Filtered oil leaves the bottom of a return filter's bowl and must enter the tank quietly, without stirring in air or dirt. A pipe under the bowl is to do this. Heights are from the lower end of the bowl's boss.
- Boss: G1/2 female thread opening downward, 16 deep up to the next fitting.
- Lowest oil level: 12 above the datum. Tank floor: 243 below it.
- The outlet must lie at least 100 under the lowest oil and 100 above the floor.
- The nearest end wall is 95 from the pipe's axis. The pump's intake is 312 along the tank on the opposite side; the oil should leave towards the wall.
- The pipe comes out with the bowl through a 53 throat. The bowl is round and can go back at any angle.
- Flow 21.4 L/min; mineral oil, 5 to 60 °C.
- 300 a year.

The outlet has to sit between surface and floor and point away from the pump. A piece of DN15 steel tube does it, sawn at 45° at the lower end. The slanted mouth turns the oil towards the end wall, so it takes the long way back to the intake and has time to shed its air.

The pipe is 120 long on its axis, 14 of it screwed into the boss. The mouth's upper edge is then 107 under the lowest oil, and its tip 126 above the floor.

The G1/2 thread is 16 long. The spare 2 is more than one turn of 1.8, so the pipe can be turned until its mouth faces the wall, and the boss has the depth for it. Thread sealant then holds it in the boss.

Nothing keys the round bowl, so without a mark it could go back as much as half a turn out, with the mouth towards the pump's intake and only 312 of oil between them. The bowl's designer is therefore asked for a notch in the upper face of its rim, 3 wide and 1 deep, which shows from above and stays clear of the gasket underneath. The pipe is turned until its mouth is on the notch's side, and the fitter sets the notch towards the end wall each time he puts the bowl back.

Tube of 21.3 x 2.6 is barely larger than the thread's 20.96, so the square end needs only a light cut before threading. Its 16.1 bore passes the flow at 357 / 204 = 1.75 m/s, and it clears the 53 throat easily. Plain mild steel is enough, as the pipe hangs in oil and carries no load.

CAD program (FreeCAD, mm):

```python
"""Drop pipe. z = 0 is its threaded upper end, 14 above the brief's datum, and z points down; the end wall and the notch in the bowl's rim are towards +x."""

import FreeCAD as App
import Part
from FreeCAD import Vector

G14 = (13.16, 1.337)
G12 = (20.96, 1.814)
G34 = (26.44, 1.814)
STUD_L = {G14: 12, G12: 14, G34: 16}
DROP_PIPE_D, DROP_PIPE_WALL, DROP_PIPE_L, DROP_PIPE_MITRE = 21.3, 2.6, 120, 45  # DN15
DROP_PIPE_BORE = DROP_PIPE_D - 2 * DROP_PIPE_WALL
PIPE_CHAMFER = 1
PIPE_RUN_OUT = 5


def rod(d, z0, z1):
    return Part.makeCylinder(d / 2, abs(z1 - z0), Vector(0, 0, min(z0, z1)))


p = rod(G12[0], 0, DROP_PIPE_L)
p = p.makeChamfer(PIPE_CHAMFER, [e for e in p.Edges if abs(e.CenterOfMass.z) < 1e-3])
p = p.fuse(rod(DROP_PIPE_D, STUD_L[G12] + PIPE_RUN_OUT, DROP_PIPE_L + DROP_PIPE_D))
p = p.cut(rod(DROP_PIPE_BORE, 0, DROP_PIPE_L + DROP_PIPE_D))

# the mitre turns the oil toward the end wall
s = 2 * DROP_PIPE_D
mitre = Part.makeBox(2 * s, 2 * s, s, Vector(-s, -s, DROP_PIPE_L))
mitre.rotate(Vector(0, 0, DROP_PIPE_L), Vector(0, 1, 0), DROP_PIPE_MITRE)
p = p.cut(mitre)

result = p.removeSplitter()
Part.show(result)
```
